Inside a pipette's neck, one part links the plunger to the bar that carries the pistons. It pushes them down 15 mm, and a spring lifts it and them again.

Heights are from the top of the bar's hub, at rest. The hub is 6 mm across with a 2 mm hole, through which a 1.8 mm tapping screw stands 6.5 mm up into this part. The plunger's round 3 mm end presses from above at 50.6 mm; it also turns there when the volume is set, and should stay centred.

The neck has a 4.8 mm hole from 0.8 to 2.6 mm. Above that its bore widens evenly from 7.9 mm to 8.9 mm at 52.4 mm. The return spring, 7.6 mm outside and 6.2 mm inside, stands on the neck's floor at 2.6 mm and must push up on this part at 48.1 mm, with 7 to 10 N. The pistons drag with up to 5.4 N.

The maker's trimmed gates stand up to 0.5 mm proud. The pipette is autoclaved at 121 °C. 5,000 a year.

The spring acts on this part all its life, steam included, so it is moulded in PEI rather than a softer plastic.

It is a 4.4 mm shaft with a head on top. The shaft passes the neck's 4.8 mm hole and runs inside the spring. At work it carries only the pistons' drag, because the spring pushes directly under the head.

The head is 8.3 mm across and starts at 48.1 mm. At the bottom of the stroke the neck's bore has narrowed to 8.5 mm there, which leaves 0.1 mm a side. A dish 0.8 mm deep, with a flat floor of 3.4 mm, centres the plunger's end and lets it turn.

From below, a 1.53 mm hole 7.2 mm deep takes the tapping screw with a little to spare. The mould parts along the axis, and the gate lies on a flat cut 0.5 mm into the head, so its stub cannot rub in the neck.

The model, in CadQuery:

```python
"""Pushrod."""

import cadquery as cq

VESTIGE = 0.5  # the most that a trimmed gate stands proud
PILOT = 1.53
NECK_FOOT = 75.2
PUSH_FOOT = NECK_FOOT - 0.8
PUSH_HEAD = 122.5
FOOT = 136
ROD_END = -11


def turned(*points):
    """A body of revolution about z from (radius, height) corners."""
    return cq.Workplane("XZ").polyline(points).close().revolve(360, (0, 0), (0, 1))


def make_pushrod():
    head, cup, r = PUSH_HEAD - PUSH_FOOT, FOOT + ROD_END - PUSH_FOOT, 4.15
    rod = turned(
        (0, 7.2),
        (PILOT / 2, 7.2),
        (PILOT / 2, 0),
        (2.2, 0),
        (2.2, head),
        (r, head),
        (r, cup + 0.8),
        (2.4, cup + 0.8),
        (1.7, cup),
        (0, cup),
    )
    # a flat keeps the gate off the neck's bore
    gate = (
        cq.Workplane("XY")
        .box(2 * VESTIGE, 2 * r, cup + 2, centered=(False, True, False))
        .translate((r - VESTIGE, 0, 0))
    )
    return rod.cut(gate)


result = make_pushrod()
```
